The piece between a robot arm and a robot hand: it stays on the arm, and the hand comes off from outside.

Heights are from the arm's flange face, angles from one flank toward the back. The flange follows ISO 9409-1-31.5-4-M5: a 20 mm pilot recess, a 5 mm dowel at 90°, and four M5 threads at 45°, 135°, 225° and 315°, both on a 31.5 mm circle. Its screws have heads of 8.5 × 3.5 mm.

The hand ends in a cup with a 40.5 mm bore and a flat shoulder at 6 mm, which must be pulled down hard. Five M3 countersunk screws come in radially through the cup at 0°, 71.5°, 108.5°, 180° and 270°, with their countersinks at 3.1 mm. A slot in the cup at 290°, 2.1 mm wide and open below, ends at 3.5 mm; it must set the hand's angle. On the axis a terminal block, 10.6 × 6.2 mm, hangs from the hand down to 2.4 mm.

Worst load: 98 N toward the back at 154 mm. Dry rooms; 400 a year.

The adapter must centre on both sides, leave the arm's screws below the shoulder, and pull the cup down with screws that come from the side.

It is a turned 6061 disc, milled and drilled afterwards. A 19.98 mm pilot, 1.5 mm deep, enters the flange. The 40.46 mm rim leaves 0.04 mm in the cup, and the top lies at 6 mm, where the shoulder seats. A 16 mm bore clears the terminal block, whose corners lie 6.1 mm from the axis.

The M5 heads lie in pockets 3.8 mm deep and open to the rim, so they end 0.3 mm under the top, with 2.2 mm of metal beneath them. The radial M3 threads sit at 3.0 mm, 0.1 mm below the cup's countersinks, so each head wedges the cup down. A reamed 2 mm hole at 290° takes a key pin for the slot.

The load tips the hand with about 14.8 N m, which the screw at 270° and the two flank screws share.

The part in CadQuery (millimetres):

```python
"""Arm adapter. It is bolted to the arm first; the hand is then pushed over it and its key, and drawn down by five radial screws.

Z = 0 is the pilot's end; the arm's flange face lies at Z = 1.5, so heights here are 1.5 more than those from the flange.
"""

import cadquery as cq

PITCH = {1.6: 0.35, 2: 0.4, 2.5: 0.45, 3: 0.5, 3.5: 0.794, 8: 1}
CLEARANCE = {1.6: 1.8, 2: 2.2, 2.5: 2.7, 3: 3.2, 5: 5.5}
PIN = 2
LEAD_IN = 0.3
CUP_EDGE = 0.5
RADIAL_D = 3
RADIAL_Z = 4.5
RADIAL_THREAD = 6
RADIAL_ANGLES = (0, 71.5, 108.5, 180, 270)  # one to each side; at the back a pair, beside the arm's dowel
KEY_ANGLE = 290
KEY_Z = 3.5
KEY_DEPTH = 3.5
ADAPTER_D, ADAPTER_PLAY, ADAPTER_Z, ADAPTER_BORE = 40.5, 0.04, (1.5, 7.5), 16
MOUNT_PCD, MOUNT_ANGLES, MOUNT_PILOT, MOUNT_DOWEL, MOUNT_DOWEL_ANGLE, MOUNT_HEAD = 31.5, (45, 135, 225, 315), 19.98, 5, 90, (9, 3.8)


def spun(*profile):
    """A solid of revolution about Z from a closed profile of (radius, z)."""
    return cq.Workplane("XZ").polyline(profile).close().revolve(360, (0, 0, 0), (0, 1, 0))


def through(d, length, lead=LEAD_IN):
    """A hole down from z = 0, with a lead-in."""
    return spun((0, 0), (d / 2 + lead, 0), (d / 2, -lead), (d / 2, -length), (0, -length))


def tapped(d, depth):
    """A blind thread, drilled two pitches deeper."""
    core, floor = (d - PITCH[d]) / 2, -depth - 2 * PITCH[d]
    return spun((0, 0), (d / 2, 0), (d / 2, -depth), (core, -depth), (core, floor), (0, floor - 0.36 * core))


def radial(tool, d, angle, z):
    """A tool placed on a rim of diameter d, looking outward."""
    return tool.rotate((0, 0, 0), (0, 1, 0), 90).translate((d / 2, 0, z)).rotate((0, 0, 0), (0, 0, 1), angle)


def adapter_profile():
    (low, high), r, pilot = ADAPTER_Z, (ADAPTER_D - ADAPTER_PLAY) / 2, MOUNT_PILOT / 2
    return [(pilot - LEAD_IN, 0), (pilot, LEAD_IN), (pilot, low), (r, low), (r, high - CUP_EDGE), (r - CUP_EDGE, high)]


(low, high), (head, depth) = ADAPTER_Z, MOUNT_HEAD
part = spun((ADAPTER_BORE / 2, 0), *adapter_profile(), (ADAPTER_BORE / 2, high))

# Head pockets, open to the rim
reach = ADAPTER_D - MOUNT_PCD / 2
part = part.cut(
    cq.Workplane("XY", origin=(0, 0, high))
    .polarArray(MOUNT_PCD / 2 + reach / 2, MOUNT_ANGLES[0], 360, len(MOUNT_ANGLES))
    .slot2D(reach + head, head)
    .extrude(-depth)
)

# Mounting screws
part = part.cut(
    cq.Workplane("XY")
    .polarArray(MOUNT_PCD / 2, MOUNT_ANGLES[0], 360, len(MOUNT_ANGLES))
    .circle(CLEARANCE[5] / 2)
    .extrude(high)
)

# Dowel, entered from the flange face
part = part.cut(
    through(MOUNT_DOWEL, high)
    .rotate((0, 0, 0), (1, 0, 0), 180)
    .translate((MOUNT_PCD / 2, 0, low))
    .rotate((0, 0, 0), (0, 0, 1), MOUNT_DOWEL_ANGLE)
)

# Radial screws and key
for angle in RADIAL_ANGLES:
    part = part.cut(radial(tapped(RADIAL_D, RADIAL_THREAD), ADAPTER_D - ADAPTER_PLAY, angle, RADIAL_Z))
part = part.cut(radial(through(PIN, KEY_DEPTH + 1), ADAPTER_D - ADAPTER_PLAY, KEY_ANGLE, KEY_Z))

result = part
```
